This nut turns the rotation of a tuning screw into lift on a stem that can't rotate. Heights are from the stem's end face.

- Stem: 13.97 mm outside, tapped M10 × 1 for 12 mm, then a 9 mm hole.
- Screw: stainless steel, M6 × 0.75, on the same axis.
- Lower stop: a bronze face level with the stem's end, 14 mm bore and 29 mm outside.
- Upper stop: a plastic sleeve, 17 mm bore and 21.3 mm outside, its end at 25.5 mm. Stroke between the stops: 22.5 mm.
- Pull up to 133 N, always one way. A motor stalled at 0.2 N m on a stop puts 450 N on the screw's thread.
- 100,000 sweeps of 30 turns, greased, -55 to 125 °C.
- It must be tightened from above and never work loose.

Stainless steel on stainless steel tends to gall, so the nut is aluminium bronze. Its M6 × 0.75 thread runs the full 13 mm, about 17 turns. At 133 N the flanks carry roughly 133 / (17 × π × 5.5 × 0.4) = 1.1 MPa, which suits a long sliding life.

The stops fix the flange. A stroke of 22.5 mm below a sleeve at 25.5 mm leaves it 3 mm thick. A diameter of 21 mm overlaps both the lower face and the sleeve. Two flats, 19 mm across, take a spanner.

Below it, a 10 mm shank with M10 × 1 screws into the stem until the flange seats, secured with threadlocker. A relief of 8.6 mm diameter, 2 mm wide, lets it seat fully. That is the thinnest section: even the whole 450 N gives only 450 / 30 = 15 MPa. The nut is turned and tapped, then the flats are milled.

The part in FreeCAD (millimetres):

```python
"""Drive nut."""

import FreeCAD as App
import Part
from FreeCAD import Vector

EDGE = 0.3  # chamfer on turned edges
NUT_FLANGE_D, NUT_FLANGE_T, NUT_FLATS = 21, 3, 19
NUT_D, NUT_PITCH, NUT_L, NUT_RELIEF = 10, 1, 10, (8.6, 2)  # M10 x 1
SCREW_D = 6


def lead_in(pitch):
    """The chamfer that starts a thread."""
    return round(0.7 * pitch, 1)


# half section as (radius, height), from the bore outwards and up
relief_d, relief_l = NUT_RELIEF
start = lead_in(NUT_PITCH)
section = [
    (SCREW_D / 2, -NUT_L),
    (NUT_D / 2 - start, -NUT_L),
    (NUT_D / 2, -NUT_L + start),
    (NUT_D / 2, -relief_l),
    (relief_d / 2, -relief_l),
    (relief_d / 2, 0),
    (NUT_FLANGE_D / 2 - EDGE, 0),
    (NUT_FLANGE_D / 2, EDGE),
    (NUT_FLANGE_D / 2, NUT_FLANGE_T - EDGE),
    (NUT_FLANGE_D / 2 - EDGE, NUT_FLANGE_T),
    (SCREW_D / 2, NUT_FLANGE_T),
]

# drawn on the YZ plane, so that the flats cut away the flange's seam
points = [Vector(0, r, z) for r, z in section]
profile = Part.Face(Part.makePolygon(points + points[:1]))
nut = profile.revolve(Vector(0, 0, 0), Vector(0, 0, 1), 360)

flats = Part.makeBox(NUT_FLANGE_D + 1, NUT_FLATS, 3 * NUT_L,
                     Vector(-(NUT_FLANGE_D + 1) / 2, -NUT_FLATS / 2, -3 * NUT_L / 2))
nut = nut.common(flats)  # flats for a spanner

result = nut
Part.show(result)
```
